- Part of an inert training dummy on a drone: it looks like a large screw cap on a container, and must never open or serve as a closure.
- It sits over a moulded ASA neck, closed on top. The neck is 45.4 mm across at its top and 46.8 mm across 19.5 mm lower down. A small sprue mark stands in the middle of its top.
- Round the neck is a well, 82 mm across at its top and open to one side; its floor is 37 mm below the neck's top.
- It must be easy to spot, and look as if a gloved hand could turn it.
- Sun and dry weather; handling knocks only.
- 2,000 a year.

It only has to look right and stay put. A blind cup does that: no thread, no seal and no hole, bonded to the closed neck.

I mould it in red ASA, which keeps its colour in sunlight and glues well to the ASA neck. It is 57 mm across and 22 mm high, which leaves 12.5 mm to the well's edge, so it looks reachable. The wall is 2.5 mm on top and 2.2 to 3.1 mm round the side. The inside is 19.5 mm deep and stays clear of the neck's sides, so the cap rests on the neck's flat top. A shallow recess there clears the sprue mark.

Eighteen small ribs round the side and a bar of 50 x 3.4 mm on top suggest a hand grip. All of them run in the direction of opening, so a plain two-part mould, parted at the rim, is enough.

CAD program (CadQuery, mm):

```python
"""Dummy cap."""

import cadquery as cq

DUMMY_CAP_D, DUMMY_CAP_H, DUMMY_CAP_WALL = 57, 22, 2.5


def make_dummy_cap():
    r, h, wall = DUMMY_CAP_D / 2, DUMMY_CAP_H, DUMMY_CAP_WALL
    cap = (
        cq.Workplane("XZ")
        .polyline([
            (r - wall - 0.5, 0), (r, 0), (r - 0.1, 3), (r - 1, 3.5),
            (r - 1.6, h), (0, h), (0, h - wall), (r - wall - 1.6, h - wall),
        ])
        .close()
        .revolve(360, (0, 0, 0), (0, 1, 0))
        .edges(cq.selectors.RadiusNthSelector(0)).fillet(1)
        .faces(">Z").edges().fillet(3)
    )

    # clears the sprue mark on the neck's top
    recess = cq.Workplane("XY", origin=(0, 0, h - wall)).circle(14 / 2).extrude(0.7, taper=30)

    grips = (
        cq.Workplane("XY", origin=(0, 0, 3))
        .polarArray(r - 1.65, 0, 360, 18)
        .rect(2.7, 3)
        .extrude(h - 6, taper=2)
    )

    bar = (
        cq.Workplane("XY", origin=(0, 0, h - 1))
        .placeSketch(cq.Sketch().rect(2 * (r - 3.5), 3.4).vertices().fillet(1))
        .extrude(7, taper=2)
    )
    return cap.cut(recess).union(grips).union(bar)


result = make_dummy_cap()
```
